Background: a sheet cover spans each table drive of a benchtop robot. A block at each end carries it; the front one also takes the screw that tensions the drive's belt. One pattern for both ends is wanted, 800 a year.

Datum: deck surface, on the drive's centre line and the block's middle plane.

- Deck: M5 threads 66 mm to each side.
- Belt guards: 1.2 mm sheet tabs lie on the deck 59 to 70.6 mm out on each side, and must be clamped.
- Cover: 157 mm wide and 28.5 mm high inside; 4.5 mm holes in both sides, 10 mm up.
- Tension screw: M4, running front to back, 2.84 mm right of centre and 6.5 mm up. It pulls 100 N against the front face.
- Room: 8.5 mm forward, 12 mm back.

One bar has to hold the cover, clamp the guards and take the belt's pull. It is milled from 6061 bar, 156.6 mm long and 14 mm thick, which leaves the cover 0.2 mm a side.

Its underside is 1.2 mm above the deck, because it stands on the guards' tabs. The M5 screws pass through those tabs, so they clamp guard and block together. Their heads are sunk 6 mm into the top, which is 20 mm above the deck.

The tension screw's head sits in a 4.5 mm deep counterbore in the front face, clear of the cover. Of the 100 N, each M5 joint takes about half.

The cover's screws enter M4 threads in the two ends. These run 12.3 mm in, as far as the M5 screws' axes, so short screws are used. At the rear the tension hole stays empty; that costs less than a second pattern.

CAD program (CadQuery, mm):

```python
"""End block."""

import math
import cadquery as cq

SIDES = (-1, 1)
CLEAR = {3: 3.4, 4: 4.5, 5: 5.5, 6: 6.6, 8: 9}
COUNTERBORE = {3: 6.5, 4: 8, 5: 10, 6: 11, 8: 14.5}
SKIN_T = 1.5
COVER_T = 1.2
SEAM = 0.2
COVER_W = 160
END_T, END_H, END_SCREW_X, END_SIDE_Z = 14, 20, 66, 10
BELT_PITCH = 3
TOOTH_H = 1.1
CORD = 0.38
PULLEY_TEETH = 16
LEAD = PULLEY_TEETH * BELT_PITCH  # travel for one turn of a motor
PULLEY_R = round(LEAD / math.tau - CORD, 2)
IDLER_R = 9
IDLER_Y = PULLEY_R - IDLER_R - TOOTH_H  # keeps the clamped strand parallel to the rails
TENSION_Z = 8

half = COVER_W / 2 - SKIN_T - SEAM

end = (
    cq.Workplane("XY", origin=(0, 0, COVER_T))
    .box(2 * half, END_T, END_H - COVER_T, centered=(True, True, False))
    .faces(">Z")
    .workplane(origin=(0, 0, 0))
    .pushPoints([(s * END_SCREW_X, 0) for s in SIDES])
    .cboreHole(CLEAR[5], COUNTERBORE[5], 6)
    .faces("<Y")
    .workplane(origin=(0, 0, 0))
    .pushPoints([(-IDLER_Y, TENSION_Z - SKIN_T)])
    .cboreHole(CLEAR[4], COUNTERBORE[4], 4.5)
)
for side in ("<X", ">X"):
    end = (
        end.faces(side)
        .workplane(origin=(0, 0, END_SIDE_Z))
        .hole(4, half - END_SCREW_X)
    )

result = end
```
